A riveting station slides on this part. Datum: table top, carriage middle, x along the travel.
- Four guide blocks, 42 x 32 mm, tops at height 26, centres x ±45, y ±40; M3 threads 20 apart along and 25 across.
- Ball screw, 16 mm, axis at height 21. Its nut is 28 mm across and 35 long, with its flange on the rear face and M4 screws at y ±15.5, ±9 from the axis in height.
- Below, a trough 52 wide with its floor at height 5.
- A fixed cover strip, 92 wide, passes through at heights 38.5 to 40.
- Fixture underside at 58: M5 at x ±20, y ±55; 5 mm dowels at x 0, y ±55.
- Cable arm: M4 in the rear face, y -55, heights 34 and 52.
- Loads: 15 kg, 500 N down within 20 mm of the middle, 1,050 N peak thrust.
- 40 a year.

The fixed cover strip shapes the piece. The carriage has to pass under and around it, so its floor stops at height 37.5, 1 mm below the strip. Two ears, 96 mm apart, rise beside it to the fixture at 58. The ears stand partly over the guide blocks, which sends the load nearly straight down.

It is milled from one 6061 block in three set-ups: top, underside, then the nut's seat. At 150 mm long and 124 wide it covers all four blocks. A boss 46 mm wide hangs into the trough with 3 mm on each side and holds the nut in a 28 mm bore. An 18 mm channel clears the screw. Only 2.5 mm is left above the nut's bore; the 9 mm walls at its sides carry the thrust.

Sunk M3 screws leave 5 mm of metal under their heads. Reamed seats for two 5 mm dowels bring a fixture back to its place.

CAD program (CadQuery, mm):

```python
"""Carriage."""

import math
import cadquery as cq

NUT_D = 28
NUT_L = 35
NUT_HOLES = [(a * 15.5, b * 9) for a in (-1, 1) for b in (-1, 1)]
CHANNEL = 18
GUIDE_15 = dict(rail=15, rail_h=10, pitch=40, h=16, w=32, length=42, steel=27, along=20, across=25, gap=4, deep=4)  # MGN15C
BASE_W = 124
BASE_FLOOR = 5
BASE_SEAT = 10
SHUTTLE_AXIS = 21
SHUTTLE_RAIL_Y = 40
FIXTURE_L = 150
CARRIAGE_Z = BASE_SEAT + GUIDE_15["h"]
CARRIAGE_MID, CARRIAGE_TOP, EAR_Y, CARRIAGE_BLOCKS = 37.5, 58, 48, (-45, 45)
EAR_SCREWS = [(x, y) for x in (-20, 20) for y in (-55, 55)]
EAR_DOWELS = [(0, -55), (0, 55)]
ARM_SCREWS = (34, 52)
SLIDER_W = 46
PITCH = {3: 0.5, 4: 0.7, 5: 0.8, 6: 1, 8: 1.25, 10: 1.5}
CORE = {3: 2.5, 4: 3.3, 5: 4.2, 6: 5, 8: 6.8, 10: 8.5}
CLEAR = {3: 3.4, 4: 4.5, 5: 5.5, 6: 6.6, 8: 9, 10: 11}
CAP_HEAD = {3: 5.5, 4: 7, 5: 8.5, 6: 10, 8: 13, 10: 16}
TIGHT = {3: 2.98, 4: 3.98, 5: 4.98}  # reamed for m6 dowels that stay in
DOWEL_IN = {4: 7, 5: 9}
DRILL_POINT = 140
BOTH = (-1, 1)


def turned(outline):
    """Revolves a closed outline of (diameter, depth) about z, downward from the origin."""
    points = [(d / 2, -h) for d, h in outline]
    return cq.Workplane("XZ").polyline(points).close().revolve(360, (0, 0, 0), (0, 1, 0)).val()


def tapped(m, depth):
    """Blind threads, drilled three pitches deeper."""
    end = depth + 3 * PITCH[m]
    point = CORE[m] / 2 / math.tan(math.radians(DRILL_POINT / 2))
    return turned([(0, 0), (m, 0), (m, depth), (CORE[m], depth), (CORE[m], end), (0, end + point)])


def seat(d, depth, lead=0.5):
    """A bore with a lead-in."""
    return turned([(0, 0), (d + 2 * lead, 0), (d, lead), (d, depth), (0, depth)])


def block_holes(guide, x=0, y=0):
    return [(x + a * guide["along"] / 2, y + b * guide["across"] / 2) for a in BOTH for b in BOTH]


CARRIAGE_SCREWS = [hole for x in CARRIAGE_BLOCKS for b in BOTH for hole in block_holes(GUIDE_15, x, b * SHUTTLE_RAIL_Y)]
ARM_SCREW_Y = -(EAR_Y + BASE_W / 2) / 2

top = cq.Workplane("XY", origin=(0, 0, CARRIAGE_TOP))
end_face = cq.Workplane("YZ", origin=(FIXTURE_L / 2, 0, 0))

carriage = (
    cq.Workplane("XY", origin=(0, 0, CARRIAGE_Z))
    .rect(FIXTURE_L, BASE_W)
    .extrude(CARRIAGE_TOP - CARRIAGE_Z)
)

# the cover runs between the ears
carriage = carriage.cut(top.rect(FIXTURE_L, 2 * EAR_Y).extrude(CARRIAGE_MID - CARRIAGE_TOP))

nut_block = (
    cq.Workplane("XY", origin=(FIXTURE_L / 2 - (NUT_L + 2) / 2, 0, BASE_FLOOR + 1))
    .rect(NUT_L + 2, SLIDER_W)
    .extrude(CARRIAGE_Z - BASE_FLOOR - 1)
)
channel = cq.Workplane("XY").rect(FIXTURE_L, CHANNEL).extrude(SHUTTLE_AXIS + CHANNEL / 2)
carriage = carriage.union(nut_block).cut(channel)

# The bore and the four threads for a ball nut
nut_bore = seat(NUT_D, NUT_L + 1)
thread_4 = tapped(4, 12)
thread_5 = tapped(5, 13)
carriage = (
    carriage.copyWorkplane(end_face)
    .pushPoints([(0, SHUTTLE_AXIS)])
    .cutEach(lambda loc: nut_bore.moved(loc), True)
    .copyWorkplane(end_face)
    .pushPoints([(y, SHUTTLE_AXIS + v) for y, v in NUT_HOLES])
    .cutEach(lambda loc: thread_4.moved(loc), True)
)

carriage = (
    carriage.copyWorkplane(top)
    .pushPoints(CARRIAGE_SCREWS)
    .cboreHole(CLEAR[3], CAP_HEAD[3] + 1, CARRIAGE_TOP - CARRIAGE_Z - 5, CARRIAGE_TOP - CARRIAGE_Z)
    .copyWorkplane(top)
    .pushPoints(EAR_SCREWS)
    .cutEach(lambda loc: thread_5.moved(loc), True)
    .copyWorkplane(top)
    .pushPoints(EAR_DOWELS)
    .cboreHole(4.8, TIGHT[5], DOWEL_IN[5], CARRIAGE_TOP - CARRIAGE_Z)
    .copyWorkplane(end_face)
    .pushPoints([(ARM_SCREW_Y, z) for z in ARM_SCREWS])
    .cutEach(lambda loc: thread_4.moved(loc), True)
)

result = carriage
```
